In a Type 2 plug for testing charging stations, the control pilot contact must mate last and part first, so that the station opens its contactor before the power contacts separate. Design this contact, 2,000 a year.

Depths are behind the plug's face. The power pins reach their full diameter at 6.5 mm; this one should do so 6 mm later. Its mating diameter is 3 mm. It passes through a 3.2 mm hole in the plug's moulded carrier, whose floor ends at 32 mm. A retainer starts at 34.5 mm. It is 3 mm thick there, has a 3.3 mm hole and is slid on from behind, over the finished solder joint.

A 0.5 mm² copper core, 1.8 mm over its insulation, is soldered to the rear. Resin is then poured up to 49 mm and should cover the metal by at least 3 mm.

The signal is 12 V and 12 mA at most. In the worst case this contact alone takes the full 100 N of insertion. Expect damp and −10 to 40 °C.

The mating order fixes the tip. It lies 11.5 mm behind the face and is rounded by 1 mm, so the full 3 mm diameter begins at 12.5 mm, 6 mm after the power pins.

A collar, 5.5 mm across and 2.5 mm long, fills the space between carrier and retainer and takes the force both ways. Under the full 100 N it bears on the retainer with π/4 × (5.5² − 3.3²) = 15.2 mm², or 6.6 MPa, which a glass-filled moulding can stand.

The rear barrel is also 3 mm across, because the retainer has to slide over it. It ends at 45.5 mm, so the resin covers it by 3.5 mm. Its bore, 1.2 mm wide and 7 mm deep, takes the stripped core and stops short of the retainer's plate, which leaves the barrel solid where it passes through.

Everything is round, so the pin is turned from free-cutting brass bar. Silver plating keeps the contact resistance low and takes solder well.

CAD program (build123d, mm):

```python
"""Pilot pin, along z with its tip up; z = 0 is the collar's front face, 32 mm behind the plug's face."""

from build123d import *

SEAT, COLLAR_L, BARREL_L, WIRE_DEPTH = 32, 2.5, 11, 7
PILOT_PIN = (3, 5.5, 3, 1.2)
SETBACK = {"earth": 3, "power": 4.5, "PP": 4.5, "CP": 11.5}  # earth mates first; CP mates 6 after the phases and parts 6 before them


def turned(*profile):
    """A solid of revolution about z from (radius, z) corners."""
    with BuildPart() as solid:
        with BuildSketch(Plane.XZ):
            Polygon(*profile, align=None)
        revolve(axis=Axis.Z)
    return solid.part


sizes = PILOT_PIN
setback = SETBACK["CP"]

pin, collar, barrel, bore = [d / 2 for d in sizes]
tip, end = SEAT - setback, -COLLAR_L - BARREL_L
with BuildPart() as solid:
    add(turned((0, tip), (pin, tip), (pin, 0), (collar, 0), (collar, -COLLAR_L), (barrel, -COLLAR_L), (barrel, end), (bore, end), (bore, end + WIRE_DEPTH), (0, end + WIRE_DEPTH + 0.6 * bore)))
    fillet(solid.edges().filter_by(GeomType.CIRCLE).sort_by(Axis.Z)[-1], pin * 2 / 3)

result = solid.part
```
